- Cross member of a turning head's frame; a spring pin drops into it to lock the head. Datum: the turning axis.
- Its centreline runs 120 above the axis, between two 40 x 40 uprights whose inner faces are 200 apart. Both ends get welded shut. An 8 mm plate meets its underside, flush with its rear face.
- The pin is 11.9 in diameter with a tapered nose. It comes from behind on the centreline and enters 9 deep, the first 6 at full diameter.
- A stop lets the head turn up to 0.16 degrees too far; the pin must still drop in there.
- Side load on the pin: 590 N, from 120 kg gripped 60 off centre.

At 120 from the axis, 0.16 degrees is 0.33 mm of sideways error. The hole must therefore be at least 0.66 larger than the pin. I make it 12.7, which gives 0.4 on each side: the pin drops in with the head against its stop, and the lock keeps under 0.4 degrees of play in all.

The member is S235 box tube, 40 x 40 to match the uprights, sawn to 200. Its 3 mm wall lies wholly within the pin's full diameter, and the pressure is 590 N / (11.9 x 3) = 17 MPa, so no bush is needed. Only the rear wall has the hole.

That hole is drilled after the frame is welded, in a jig that centres on the turning axis, since weld shrinkage could use up the 0.07 that is left. A 4 mm vent in the front wall lets hot air out while the ends are welded.

The model, in CadQuery:

```python
"""Index tie. The origin is the middle of the tube, 120 above the turning axis; x runs along the tube, y to the front, z up."""

import cadquery as cq

TUBE_CORNER = 5  # for all walls
VENT_D = 4  # lets the hot air out of a tube that is welded shut
INDEX_R = 120
INDEX_HOLE = 12.7
TUBE_W = 40
TUBE_H = 40
WALL = 3
LENGTH = 2 * INDEX_R - TUBE_W

inside = (
    cq.Workplane("XY")
    .box(LENGTH, TUBE_W - 2 * WALL, TUBE_H - 2 * WALL)
    .edges("|X")
    .fillet(TUBE_CORNER - WALL)
)
vent = (
    cq.Workplane("XZ", origin=(0, TUBE_W / 2, 0))
    .circle(VENT_D / 2)
    .extrude(WALL)
)
index_hole = (
    cq.Workplane("XZ", origin=(0, -TUBE_W / 2 + WALL, 0))
    .circle(INDEX_HOLE / 2)
    .extrude(WALL)
)

piece = (
    cq.Workplane("XY")
    .box(LENGTH, TUBE_W, TUBE_H)
    .edges("|X")
    .fillet(TUBE_CORNER)
    .cut(inside)
    .cut(vent)
    .cut(index_hole)
)

result = piece
```
